A round violet light glows on a robot's chest. You have its lens. Datum: the centre of the seat at the back of the ring that frames it, with the axis pointing forward. The ring's opening is 34.3 mm at the seat and narrows by 1° a side. Its front face is 21 mm ahead on the axis and leans 14° to look downward. The seat is the end of a tube 37.5 mm outside. Behind it, the ring's flange has a slot 5 mm wide that runs straight down past 28 mm from the axis. A circuit board with LEDs, 80 mm wide and 24 mm high, crosses the middle of the back, its face 1.5 mm behind the seat. The lens should stand slightly proud of the ring, look evenly lit, and survive fingers and cleaning. It needs 1,500 a year.

The lens has to glow, take knocks and go in from behind. Violet polycarbonate does the first two, and moulding gives the shape in one shot. It must be a light-diffusing grade: through a clear one the LEDs would show as separate dots.

It is a hollow cup with a 1.6 mm wall, an even thickness so that the colour looks even. The body is 34 mm at the seat, 0.15 mm clear all round, and tapers by 1° like the opening. The crown is part of a sphere of 70 mm radius, set at the ring's 14°. It reaches 23.5 mm on the axis, 2.5 mm proud.

A flange 37 mm across and 1.5 thick bears on the ring's tube, and the board traps it there; no screw or glue is needed.

Because the crown slants, a round lens turned in its seat would look crooked. A key 4.8 mm wide runs down from the flange into the 5 mm slot and allows one position only.

The model, in CadQuery:

```python
"""Emblem lens."""

import math
import cadquery as cq

LENS_WALL = 1.6
EMBLEM_Y = -99
EMBLEM_TILT = 14
EMBLEM_D = 55
EMBLEM_LENS_D = 34
EMBLEM_SEAT = -78
FLANGE = 1.5
EMBLEM_KEY = 5


def tan(angle):
    return math.tan(math.radians(angle))


def sin(angle):
    return math.sin(math.radians(angle))


def cos(angle):
    return math.cos(math.radians(angle))


def oval_cone(y, size, length, grow=0.0):
    """An oval pin along -y from its seat, drafted."""
    a, b = (v / 2 + grow for v in size)
    draft = length * tan(1)
    return (
        cq.Workplane("XZ", origin=(0, y, 0))
        .ellipse(a, b)
        .workplane(offset=length)
        .ellipse(a - draft, b - draft)
        .loft(combine=True)
    )


def lens_form(size, tip, normal, radius, wall=0.0):
    """A lens from its seat along -y: an oval cup under a slanted spherical crown."""
    centre = cq.Vector(0, tip, 0) - cq.Vector(*normal) * radius
    crown = cq.Workplane("XY").sphere(radius - wall).translate(centre)
    return oval_cone(FLANGE + 1 if wall else 0, size, 40, -wall).intersect(crown)


def emblem_lens_form(wall=0.0):
    return lens_form((EMBLEM_LENS_D,) * 2, EMBLEM_Y - EMBLEM_SEAT - 2.5, (0, -cos(EMBLEM_TILT), -sin(EMBLEM_TILT)), 70, wall)


size = (EMBLEM_LENS_D,) * 2
key = EMBLEM_D / 2 + 1

flange = (
    cq.Sketch()
    .ellipse(*(v / 2 + FLANGE for v in size))
    .push([(0, -key / 2)])
    .rect(EMBLEM_KEY - 0.2, key)
    .reset()
    .clean()
)

result = (
    emblem_lens_form()
    .union(cq.Workplane("XZ").placeSketch(flange).extrude(-FLANGE))
    .cut(emblem_lens_form(LENS_WALL))
)
```
